- Outer wall of the lower air cushion in a massage mitt, which squeezes a whole hand between two cushions.
- The hand is 190 mm round and about 190 mm long, and enters at the cuff.
- Side pleats join the cushions. They add 72 mm to the girth, and their seams take 3 mm from each edge.
- An inner liner is welded to this piece along a margin of 10 mm.
- Datum: middle of the cuff's mouth, seen from above; y toward the fingertips. The hose's eyelet, with a barrel of 8.5 mm, sits at (-29.5, 80.5). A relief valve with a 10 mm post sits at (18, 145.5). The hose fitting and the valve have 24 mm flanges, welded inside.
- Air: 30 kPa at most.
- 20,000 a year.

This wall must hold air, weld and fold, so it is nylon coated with TPU, 0.5 mm thick. Blown fully round, the 101 mm between the welds would take a radius of 32 mm. At 30 kPa that pulls with about 1 N per mm of width, or 2 MPa.

The outline is a plain mitt, 121 mm wide and 200 mm long, with a round crown of 60.5 mm radius. Along the sides and round the crown, a smooth curve keeps the weld free of corners, where peeling would start.

The cuff edge is bowed and about 82 mm long. Two such edges, less their seams, plus the pleats give a mouth of about 220 mm for the 190 mm hand. Its two corners have a 5 mm radius. That is less than the 10 mm margin, so a weld of even width would have a sharp inner corner at each: the welding die must round its inner edge there to a 10 mm radius.

The holes are 8.5 mm for the eyelet and 10 mm for the valve. One steel-rule die cuts the outline and pierces both, so they always sit true to the edge.

CAD program (build123d, mm):

```python
"""Lower mitt skin, seen from above. The origin lies at (-2, 125.5) from the brief's datum, and z = 0 is the outside."""

from functools import cache
from build123d import *

MITT_R, MITT_CROWN_Y, MITT_CROWN = 60.5, 14.5, (-9, 199)
MITT_CUFF = [(41, -112), (2, -125.5), (-37.5, -120.5)]
MITT_CORNER_R, MITT_T = 5, 0.5
MITT_PORTS = {1: (-27, -48.5), -1: (-27.5, -45)}  # upper and lower cushion
EYELET_HOLE = 8
EYELET_SHEET = 0.25
MITT_RELIEF_AT, MITT_RELIEF_D = (20, 20), 10  # in the lower cushion; a branch in the hose joins the upper one to it


def flat_piece(outline, thickness):
    with BuildPart() as part:
        extrude(outline, amount=thickness, dir=(0, 0, 1))
    return part.part


@cache
def mitt_outline():
    right, middle, left = MITT_CUFF
    with BuildSketch() as outline:
        with BuildLine():
            bow = CenterArc((0, MITT_CROWN_Y), MITT_R, *MITT_CROWN)
            Line(bow @ 1, left)
            ThreePointArc(left, middle, right)
            Line(right, bow @ 0)
        make_face()
        fillet(outline.vertices().sort_by(Axis.Y)[:2], MITT_CORNER_R)
    return outline.sketch


side = -1

with BuildSketch() as outline:
    add(mitt_outline())
    with Locations(MITT_PORTS[side]):
        Circle(EYELET_HOLE / 2 + EYELET_SHEET, mode=Mode.SUBTRACT)
    if side < 0:
        with Locations(MITT_RELIEF_AT):
            Circle(MITT_RELIEF_D / 2, mode=Mode.SUBTRACT)

result = flat_piece(outline.sketch, MITT_T)
```
